- The moving member of a telescoping table column; it carries the top and slides 220 mm.
- Datum: its upper end, which sits in a steel flange's round recess, 65 mm across and 2 mm deep, and is welded there.
- Guide: a plastic bush of 65 mm bore and 134.5 mm length. Its upper rim is 249.5 mm below the datum at full height.
- Lower end: an aluminium guide block, 30 mm high with a 64.9 mm bore, centred 585 mm below the datum. It has two 5.5 mm screw holes on each of two opposite sides, 7 mm above and below its centre.
- Inside: a fixed post of 45 mm diameter, with screw heads 2.2 mm proud.
- At the lowest height the floor of the column is 617 mm below the datum.
- Bending: up to 267 Nm.
- In view and touched by hands, indoors. 300 a year.

The tube needs an accurate outside for the bush, a weldable upper end and enough wall for threads. Mild steel gives all three. It is turned from thick tube, drilled and tapped, then welded, polished and chromed.

The outside is 64.8 mm, 0.2 mm below the bush's bore. The 54 mm bore clears the post by 4.5 mm all round and its screw heads by 2.3 mm. That leaves a 5.4 mm wall, enough for about six turns of an M5 thread.

The section modulus is 13,830 mm³, so 267 Nm gives 19 MPa. Stiffness and threads set the wall, and strength is ample.

At 600 mm long, the tube ends level with the block's lower face and stays 17 mm above the column's floor. Four M5 holes, 8 and 22 mm above the lower end, meet the block's screws. A 0.5 mm chamfer at that end leads it into bush and block.

The model, in CadQuery:

```python
"""Sliding tube, upright, with its lower end at z = 0 and the brief's datum, its upper end, at z = 600."""

import cadquery as cq

EDGE = 0.5
BUSH_BORE = 65
TUBE_D = BUSH_BORE - 0.2
TUBE_BORE, TUBE_L = 54, 600
RING_H = 30
RING_SCREW_Z = 7
RING_HOLES = [RING_H / 2 + k * RING_SCREW_Z for k in (-1, 1)]

tube = (
    cq.Workplane("XY")
    .circle(TUBE_D / 2)
    .circle(TUBE_BORE / 2)
    .extrude(TUBE_L)
    .faces("<Z")
    .edges(cq.selectors.RadiusNthSelector(-1))
    .chamfer(EDGE)
)

screw_holes = (
    cq.Workplane("XZ")
    .pushPoints([(0, z) for z in RING_HOLES])
    .circle(5 / 2)  # M5
    .extrude(TUBE_D, both=True)
)

result = tube.cut(screw_holes)
```
